When a 1,060 kg machine has been rolled into its station, four M24 jack screws lift it off its castors. Each screw needs a threaded point on the outside of the frame, near a corner.

Interfaces, from the frame's side face and its end:
- screw axis vertical, 32.5 mm out from the side face and 45 mm in from the end;
- the side face starts 135 mm above the floor and runs up from there;
- a 10 mm upright stiffening plate will stand on top of the part, 162 mm above the floor. It lies 80 to 90 mm in from the end and reaches 65 mm out.

The machine may hold another 80 kg of goods. On an uneven floor two opposite screws can end up carrying everything. The screw must stay upright while it is turned under load. We need 40 a year.

Two screws sharing 1,140 kg means 5.6 kN on one foot. The block is a 55 mm length of 65 x 90 mm S235 flat bar, sawn off and tapped M24 through the middle. Its width puts the thread 32.5 mm from the frame, and its length puts it 45 mm from the end. It also gives the stiffener its full 65 mm to stand on.

The moment at the frame is 5,600 x 32.5 = 182 N m. Only the block's top 27 mm meets the side face, and on 90 x 27 mm that is 17 MPa, so bending doesn't set the height. The thread does: 55 mm is 2.3 diameters, which guides the screw well and keeps it from leaning.

Sawing, drilling and tapping are all the machining, and all four corners take the same piece.

CAD program (FreeCAD, mm):

```python
"""Foot, with the origin in its middle: the frame's side face lies at x = -32.5, the frame's end at y = -45, and the stiffening plate stands on z = 27.5."""

import FreeCAD as App
import Part
from FreeCAD import Vector

FOOT_W = 65
FOOT_L = 90
FOOT_H = 55


def plate(width, height, thickness, *drilled):
    """A flat piece about z = 0. drilled: (diameter, [(x, y), ...])."""
    body = Part.makeBox(width, height, thickness, Vector(-width / 2, -height / 2, -thickness / 2))
    for d, spots in drilled:
        for x, y in spots:
            body = body.cut(Part.makeCylinder(d / 2, thickness + 2, Vector(x, y, -thickness / 2 - 1)))
    return body


result = plate(FOOT_W, FOOT_L, FOOT_H, (24, [(0, 0)]))
Part.show(result)
```
